Two robot arms and a head meet at this piece, on top of a column. Coordinates are x across from the midplane, y rearward and z up from the counter, in mm. The column's cap lies at z 318, with M8 screws from below at (±62, −56) and (±16, −124). Each arm's socket has a 90 mm face, centred at (±45.2, −97.1, 368.2) and pointing outward, 35° forward and 19° up. It brings a 40 mm spigot 4 mm long and eight M6 screws on a 62 mm circle. The neck bracket stands at z 414 on M4 screws at (±10, −100) and (±10, −76). A cable clip needs an M3 screw in front at (−6.5, −140, 345). A cover closes the rear at y −35. Each arm brings up to 95 N m. Indoors; 60 a year.

Both arms take their direction from here, so one solid piece carries both faces; two bolted brackets would add their errors. It is milled from 6061-T6: first a 160 × 96 × 96 mm block with its level faces and holes, then each slanted face in soft jaws.

The block is wide and deep enough for each 90 mm socket to land fully on metal. A 40 mm recess, 6 mm deep, centres the spigot and leaves 2 mm beyond its end, so only the face seats. At 95 N m the most loaded M6 screw sees 4 × 95 / (8 × 0.062) = 0.8 kN, which an aluminium thread 10 mm deep holds easily. The M8 threads are 14 mm deep. A 40 mm bore from below, 60 mm deep, takes out 0.2 kg.

The part in build123d (millimetres):

```python
"""Shoulder block."""

import math
from build123d import *

LEAD_IN = 0.5
PITCH = {2: 0.4, 2.5: 0.45, 3: 0.5, 4: 0.7, 6: 1, 8: 1.25}
THREAD = {4: 9, 6: 10, 8: 14}  # depth of blind threads
CLIP_OFFSET = 6.5
LID_THREAD = 7
J1_SEAM, J1_FORWARD, J1_RISE = (135, -160, 406), 35, 19
BLOCK_Z, BLOCK_H, BLOCK_W, BLOCK_Y = 318, 96, 160, (-140, -44)
BLOCK_BOLTS = [(x * s, y) for s in (-1, 1) for x, y in ((62, -56), (16, -124))]
BLOCK_BORE = (0, -72, 40, 60)  # x, y, diameter, depth
SOCKET_LEN = 116
SOCKET_SPIGOT = 40
SOCKET_PCD = 62
SPIGOT_RECESS = 6
BLOCK_CLIP_Z = 345
BRACKET_SCREWS = [(x, y) for x in (-10, 10) for y in (-100, -76)]


def chamfered(outline):
    """The corners of an outline; a third number at a corner is its chamfer."""
    points = []
    for before, (r, z, *size), after in zip(outline[-1:] + outline[:-1], outline, outline[1:] + outline[:1]):
        corner = Vector(r, z)
        cuts = [corner + (Vector(*other[:2]) - corner).normalized() * size[0] for other in (before, after)] if size else [corner]
        points += [(round(p.X, 6), round(p.Y, 6)) for p in cuts]
    return list(dict.fromkeys(points))


def turned(outline, on=Plane.XY):
    """An outline of (radius, z), revolved about the plane's normal."""
    with BuildPart() as part:
        with BuildSketch(Plane(on.origin, on.x_dir, -on.y_dir)):
            Polygon(*chamfered(outline), align=None)
        revolve(axis=Axis(on.origin, on.z_dir))
    return part.part


def rod(d, z0, z1, on=Plane.XY):
    return Solid.make_cylinder(d / 2, z1 - z0, on.offset(z0))


def cut(*solids):
    add(list(solids), mode=Mode.SUBTRACT)


def drilled(d, depth):
    """A hole down from each current location."""
    cut(rod(d, -depth, 0))


def tapped(d, depth):
    """A blind thread, with the tap drill three pitches deeper."""
    drilled(d, depth)
    drilled(d - PITCH[d], depth + 3 * PITCH[d])


def polar(radius, angles):
    return [(radius * math.cos(math.radians(a)), radius * math.sin(math.radians(a))) for a in angles]


def bolt_circle(pcd, count, start=0.5):
    return polar(pcd / 2, [(k + start) * 360 / count for k in range(count)])


def spots(points, z, on=Plane.XY, under=False):
    """Places on a face at height z; under: on a face that looks down."""
    return [on.location * Pos(x, y, z) * Rot(180 * under, 0, 0) for x, y in points]


def shoulder_plane(hand):
    """The seam of a first axis; its normal points along the arm."""
    forward, rise = math.radians(J1_FORWARD), math.radians(J1_RISE)
    way = Vector(hand * math.cos(forward) * math.cos(rise), -math.sin(forward) * math.cos(rise), math.sin(rise))
    return Plane((hand * J1_SEAM[0], *J1_SEAM[1:]), Vector(0, 0, 1).cross(way).cross(way), way)


def block_clip():
    return Pos(-CLIP_OFFSET, BLOCK_Y[0], BLOCK_CLIP_Z) * Rot(90, 0, 0)


with BuildPart() as block:
    with BuildSketch(Plane.XY.offset(BLOCK_Z)), Locations((0, sum(BLOCK_Y) / 2)):
        Rectangle(BLOCK_W, BLOCK_Y[1] - BLOCK_Y[0])
    extrude(amount=BLOCK_H)
    for hand in (-1, 1):
        face = shoulder_plane(hand).offset(-SOCKET_LEN)
        split(bisect_by=face, keep=Keep.BOTTOM)
        cut(turned([(0, -SPIGOT_RECESS), (SOCKET_SPIGOT / 2, -SPIGOT_RECESS), (SOCKET_SPIGOT / 2, -LEAD_IN), (SOCKET_SPIGOT / 2 + LEAD_IN, 0), (0, 0)], face))
        with Locations(spots(bolt_circle(SOCKET_PCD, 8), 0, face)):
            tapped(6, THREAD[6])
    with Locations(spots(BLOCK_BOLTS, BLOCK_Z, under=True)):
        tapped(8, THREAD[8])
    with Locations(spots([BLOCK_BORE[:2]], BLOCK_Z, under=True)):
        drilled(*BLOCK_BORE[2:])
    with Locations(spots(BRACKET_SCREWS, BLOCK_Z + BLOCK_H)):
        tapped(4, THREAD[4])
    with Locations(block_clip()):
        tapped(3, LID_THREAD)

result = block.part
```
